Where the tether enters its plug on a pipe crawler, a rubber moulding seals the cable and ends in a flexible boot. This part holds the moulding on the plug and squeezes it. Stations are in mm behind the plug shell's rear end.

- Plug shell: male thread M20 × 1 from −9 to 0; before it a shoulder 22 across, facing back, at −11.
- Rubber: a flange 18.5 across lies on the shell's end and is 2.4 thick when free. It should be squeezed by about 0.4, the same every time.
- Behind the flange come a neck 14.8 across, up to station 5, and then the boot, 21 across.
- The tether's pull is taken inside the plug.
- It is dragged through grit and water, and dealers must be able to undo it.
- 300 a year.

Squeezing the rubber alike each time calls for a stop, not a feel for torque. The sleeve therefore screws on until its front face meets the shell's shoulder. From that face to the inside of its lip is 13 mm, which leaves 2.0 mm for the 2.4 mm flange.

The lip is 3 mm thick with a 15 mm bore, and the boot's neck buttons into it. The M20 × 1 thread is 11 mm long and runs out into a relief 20.5 mm across and 2 mm wide, where the flange lies.

It is turned from 303 bar, which cuts cleanly and stands wet grit. Six milled flats, 24 mm across, take an ordinary spanner and leave 1.75 mm of wall over the relief. The corners are turned down to 27 mm and both ends are chamfered, so they catch less in the pipe.

The part in FreeCAD (millimetres):

```python
"""Tail sleeve. A gland nut: it screws on the plug shell, squeezes the tether's seal and holds the boot's neck.

z points back along the tether; the plug shell's rear end, station 0, lies at z = 86.
"""

import math

import FreeCAD as App
import Part
from FreeCAD import Vector

LEAD = 0.5  # lead-in chamfer
PLUG_BODY_END = 75
PLUG_THREAD = 20
SLEEVE_END = 91
SLEEVE_FLATS = 24
SLEEVE_D = 27
SLEEVE_SEAT = 88
SLEEVE_BORE = 15


def section(*points):
    """Half the section of a round piece, as (diameter, z); a third number is a chamfer at that corner."""
    corners = [Vector(p[0] / 2, 0, p[1]) for p in points]
    outline = []
    for k, p in enumerate(points):
        here, neighbours = corners[k], (corners[k - 1], corners[(k + 1) % len(points)])
        outline += [here + (other - here).normalize() * p[2] for other in neighbours] if len(p) > 2 else [here]
    return Part.Face(Part.makePolygon(outline + outline[:1]))


relief, edge = PLUG_THREAD + 0.5, (SLEEVE_D - SLEEVE_FLATS) / 2 + LEAD
profile = section((PLUG_THREAD, PLUG_BODY_END), (SLEEVE_D, PLUG_BODY_END, edge), (SLEEVE_D, SLEEVE_END, edge), (SLEEVE_BORE, SLEEVE_END, LEAD), (SLEEVE_BORE, SLEEVE_SEAT),
                  (relief, SLEEVE_SEAT), (relief, SLEEVE_SEAT - 2), (PLUG_THREAD, SLEEVE_SEAT - 2))  # M20 x 1
sleeve = profile.revolve(Vector(0, 0, 0), Vector(0, 0, 1), 360)

corner_radius = SLEEVE_FLATS / 2 / math.cos(math.radians(30))
angles = [math.radians(30 + 60 * k) for k in range(6)]
hexagon = [Vector(corner_radius * math.cos(a), corner_radius * math.sin(a), PLUG_BODY_END) for a in angles]
flats = Part.Face(Part.makePolygon(hexagon + hexagon[:1])).extrude(Vector(0, 0, SLEEVE_END - PLUG_BODY_END))

result = sleeve.common(flats)
Part.show(result)
```
